- Gives a portable loadbreak tool a hook on either side of an upright fuse tube, and steers the tube to the middle as it is swung shut.
- Hangs under the lower end of a steel bar, 6 mm thick and 26 mm wide, whose centre is 44 mm behind the tube's axis.
- The tube is 25 mm across, arrives from the front, and may end up no more than 3 mm off centre.
- The tool fits round bar of 9 to 11 mm and must not slip off forwards.
- Tool load: 200 N downwards on one hook, up to 77 mm from the supporting bar.
- Stands outdoors without upkeep.
- One per cutout, 20,000 a year.

Both hooks and the guide can be one piece of round bar, bent symmetrically, so it is welded in only one place, under the supporting bar. The tool allows 9 to 11 mm; 10 mm is a stock size.

The load decides whether that is enough: 200 N × 77 mm / 98 mm³ = 157 MPa, well inside S355.

The middle is a 153 degree bend, from which two 65 mm arms splay by 13.5 degrees each. That vee does the steering. At the tube's axis each arm's centreline is 12 + 32 × sin 13.5° = 19.5 mm away. Less 5 mm of rod and 12.5 mm of tube, 2 mm of play remains on each side.

The ends turn up by 105 degrees, leaning back a little, with 15 mm straight tips that keep the tool on. A 3 mm chamfer leaves no sharp end. All bends share one 12 mm centreline radius, so one bending tool makes them all. The rod must be bent at red heat: so tight a bend stretches its outside by 5 / 12 = 42%, while S355 is only sure to stretch by about 22%, and rod bent so sharply when cold can crack, at once or after the zinc bath. Hot-dip zinc follows after welding.

The part in build123d (millimetres):

```python
"""Hook rod. Both loadbreak hooks. Their vee leads the tube to within 2 mm of the middle."""

from build123d import *

HOOK_D = 10  # the stock size next above 9 mm
HOOK_R, HOOK_ARM, HOOK_TIP, HOOK_SPLAY, HOOK_RISE, HOOK_POINT = 12, 65, 15, 13.5, 105, 3
HOOK_PLANE = Plane(Pos(HOOK_R, 0) * Rot(0, 0, HOOK_SPLAY) * Pos(0, HOOK_R) * Plane.XZ.location)

with BuildPart() as hooks:
    with BuildLine() as root:
        JernArc((0, 0), (0, 1), HOOK_R, HOOK_SPLAY - 90)
    with BuildLine() as horn:
        run = Line((0, 0), (HOOK_ARM, 0))
        rise = JernArc(run @ 1, run % 1, HOOK_R, HOOK_RISE)
        PolarLine(rise @ 1, HOOK_TIP, HOOK_RISE)
    with BuildSketch(Plane.XZ):
        Circle(HOOK_D / 2)
    sweep(path=Wire(root.edges() + (HOOK_PLANE * horn.line).edges()))
    chamfer(hooks.faces().sort_by(Axis.Z)[-1].edges(), HOOK_POINT)
    mirror(about=Plane.XZ)

result = hooks.part
```
